A hand-cranked column raises a laser head over a machine's deck. Design the part between column and deck, which also carries the lift screw's lower bearing.

Datum: the column's centre, at its lower end face.
- Column: 64 (x) × 110 (y), with M6 threads 17 deep in its end at x ±26, y ±49.
- Deck: 15 mm thick, with M8 threads at x ±43, y ±65.
- Lift screw at x 4, y 0. Its thrust bearing's fixed washer is 24 across and must sit 3 below the datum, held against turning. The screw's 10 mm end reaches 7 below the datum and turns freely.
- Load: 15 kg on the lift, centred 185 to the side and 60 ahead.
- The column is joined to this part before both go on the deck.
- Quantity: 60 a year.

The load tips the column with 15 × 9.81 × 0.194 = 29 N m. Deck screws 86 mm apart answer with about 29 / 0.086 / 2 = 170 N each, which M8 carries easily. A flat plate is enough: 110 × 150 × 12 mm, milled from 6061 and anodised. It is larger than the column so that the M8 heads, 13 mm across, stand outside it and can be reached from above.

The column's own M6 screws come from below, with heads sunk 6.5 mm so that the plate lies flat on the deck; 5.5 mm of metal stays under them.

For the bearing there is a seat 3 mm deep, bored 23.97 mm. The 24 mm washer is pressed in by 0.03 mm and cannot turn. A 12 mm hole runs on through the plate. The screw's end stops 5 mm above the deck.

CAD program (CadQuery, mm):

```python
"""Column foot. Its top, on which the column stands, is z = 0."""

import cadquery as cq

CLEAR = {3: 3.4, 4: 4.5, 5: 5.5, 6: 6.6, 8: 9}
COUNTERBORE = {3: 6.5, 4: 8, 5: 10, 6: 11, 8: 15}
COLUMN_W = 64
COLUMN_D = 110
COLUMN_BOSS = 12
COLUMN_FOOT = (110, 150)
END_PLATE_T = 12
COLUMN_SCREWS = [(x, y) for x in (-43, 43) for y in (-65, 65)]
LIFT_SCREW_X = 4
THRUST = (10, 24, 9)
THRUST_SEAT = THRUST[1] - 0.03

foot = (
    cq.Workplane("XY")
    .rect(*COLUMN_FOOT)
    .extrude(-END_PLATE_T)
    .edges("|Z")
    .fillet(6)
)
foot = foot.faces(">Z").workplane(origin=(0, 0, 0)).pushPoints(COLUMN_SCREWS).hole(CLEAR[8])
foot = (
    foot.faces("<Z")
    .workplane(origin=(0, 0, 0))
    .rarray(COLUMN_W - COLUMN_BOSS, COLUMN_D - COLUMN_BOSS, 2, 2)
    .cboreHole(CLEAR[6], COUNTERBORE[6], 6.5)
)
foot = (
    foot.faces(">Z")
    .workplane(origin=(LIFT_SCREW_X, 0, 0))
    .cboreHole(THRUST[0] + 2, THRUST_SEAT, 3)
)
# The seat's lead-in.
foot = foot.faces(">Z").edges(cq.selectors.RadiusNthSelector(-1)).chamfer(0.5)

result = foot
```
